Each jaw of a gripper has a steel switch cam that staff set by hand. This part anchors the cam's two screws at the jaw's outer end. Datum: middle of its inner face, level with the screws; X outward.

- Jaw pocket: 21 wide, floor at z -4.2 with 0.5 radii along its two sides, ending with the jaw at x 8. One M3 thread in the floor at x 4, y -6.6.
- Cam: slides on the inner side; its arm passes over this part at z 4.2.
- Screws: two M3 x 45 socket cap screws along X, heads 5.5 x 3. The one at y 6.5 must drive the cam both in and out. The one at y 0 pulls the cam outward and locks it.
- Both are turned with a 2.5 mm key from the jaw's end, and nothing may stand out there.
- Clamping torque: 0.5 N m.
- 2,000 a year.

To push and pull with one screw, its head must be held on both sides. I cut a slot 3.1 mm wide into the underside, open at one side, and the 3 mm head drops in from below. Once the part is screwed down, the pocket's floor shuts the head in. The key reaches it through a 3.4 mm hole in the outer wall.

The slot leaves only 1.5 mm of wall on the cam's side, so I mill it from 7075-T6. The slot's corners have 1.3 mm radii. The slotted end is still the weak spot, and the clamping screw must be set with a torque driver.

The clamping screw's head sinks 3 mm into the outer face. The holding screw's head sinks 3 mm into the top. The block is 8 x 20.9 x 8.2 mm, which keeps it flush with the jaw's end and 0.2 mm below the cam's arm.

CAD program (build123d, mm):

```python
"""Cam holder. The origin lies in the middle of the inner face, level with the screws.

The adjusting screw's head is captive in a slot that the jaw closes, so it drives the cam both ways while the clamping screw is slack.
The clamping screw then draws the cam against it and locks it."""

import math
from build123d import *

CLEARANCE = {3: 3.4, 6: 6.6, 10: 11}
M3_HEAD_D, M3_HEAD_H = 6, 3  # counterbore for ISO 4762 M3
LEAD_IN = 0.5
FLOOR_Z = 35.5
FLOOR_PLAY = 0.2
JAW_H = FLOOR_Z - FLOOR_PLAY
CAM_POCKET_DEPTH = 10
ADJUST_Y, CLAMP_Y, HOLDER_SCREW_Y, CAM_SCREW_Z = 6.5, 0, -6.6, 29.5
HOLDER_L = 8
HOLDER_W = 20.9
HOLDER_H = 8.2
HEAD_SLOT_X, HEAD_SLOT_Y, HEAD_SLOT_W, HEAD_SLOT_R = 1.5, 2.5, 3.1, 1.3
CAM_POCKET_Z = JAW_H - CAM_POCKET_DEPTH
ON_BASE = (Align.CENTER, Align.CENTER, Align.MIN)
DOWN = (0, 0, -1)


def hole(at, along, d, depth, lead_in=0.0, point=None):
    """Cuts a hole from its mouth, with a 45 degree lead-in, and a flat floor or a drill's point of this angle."""
    mouth = Plane(at, z_dir=along)
    with Locations(mouth):
        Cylinder(d / 2, depth, align=ON_BASE, mode=Mode.SUBTRACT)
        if lead_in:
            Cone(d / 2 + lead_in, d / 2, lead_in, align=ON_BASE, mode=Mode.SUBTRACT)
    if point:
        with Locations(mouth.offset(depth)):
            Cone(d / 2, 0, d / 2 / math.tan(math.radians(point / 2)), align=ON_BASE, mode=Mode.SUBTRACT)


base = CAM_POCKET_Z - CAM_SCREW_Z
with BuildPart() as part:
    with Locations((0, 0, base)):
        Box(HOLDER_L, HOLDER_W, HOLDER_H, align=(Align.MIN, Align.CENTER, Align.MIN))
    chamfer(part.edges().filter_by(Axis.X).group_by(Axis.Z)[0], LEAD_IN)
    for y in (ADJUST_Y, CLAMP_Y):
        hole((0, y, 0), (1, 0, 0), CLEARANCE[3], HOLDER_L)
    with BuildSketch(Plane.XY.offset(base)):
        with Locations((HEAD_SLOT_X, HEAD_SLOT_Y)):
            RectangleRounded(HEAD_SLOT_W, HOLDER_W, HEAD_SLOT_R, align=(Align.MIN, Align.MIN))
    extrude(amount=M3_HEAD_D / 2 - base, mode=Mode.SUBTRACT)
    with Locations((0, ADJUST_Y, 0)):
        Box(HEAD_SLOT_X, CLEARANCE[3], -base, align=(Align.MIN, Align.CENTER, Align.MAX), mode=Mode.SUBTRACT)
    hole((HOLDER_L, CLAMP_Y, 0), (-1, 0, 0), M3_HEAD_D, M3_HEAD_H)
    for d, depth in ((CLEARANCE[3], HOLDER_H), (M3_HEAD_D, M3_HEAD_H)):
        hole((HOLDER_L / 2, HOLDER_SCREW_Y, base + HOLDER_H), DOWN, d, depth)

result = part.part
```
